Every palletizing robot must carry its identity: type, serial number, mass, payload, voltage and year, in six lines of 3 mm letters with up to 25 characters each. The plate sits on the side of the robot's base, a painted iron casting whose wall leans 1.5° and offers a flat area of at least 200 × 80 mm. It carries no load, but it must stay readable for the robot's life in a hall with splash water and wiping. The casting's wall closes off the cable room, so it should not be pierced. 2,000 are needed a year.

Six lines at a pitch of 4.5 mm take 27 mm, and 25 characters at about 2.2 mm take 55 mm. A plate of 64 × 32 mm holds both with a margin all round.

I use 0.76 mm aluminium sheet, laser cut and left bare. It doesn't rust under splash water, and its letters can be engraved, so that wiping doesn't remove them.

The plate has no holes. It is glued flat to the wall, which keeps the casting whole and leaves no screw heads to collect dirt. The wall's lean doesn't matter, because the wall is flat. The corners are rounded to 2 mm so that a cleaning cloth doesn't catch and lift them.

CAD program (CadQuery, mm):

```python
"""Rating plate."""

import cadquery as cq

RATING_PLATE, RATING_PLATE_THICK = (64, 32, 2), 0.76

width, height, radius = RATING_PLATE
thick = RATING_PLATE_THICK

result = (
    cq.Workplane("XY")
    .rect(width, height)
    .extrude(thick)
    .edges("|Z")
    .fillet(radius)
)
```
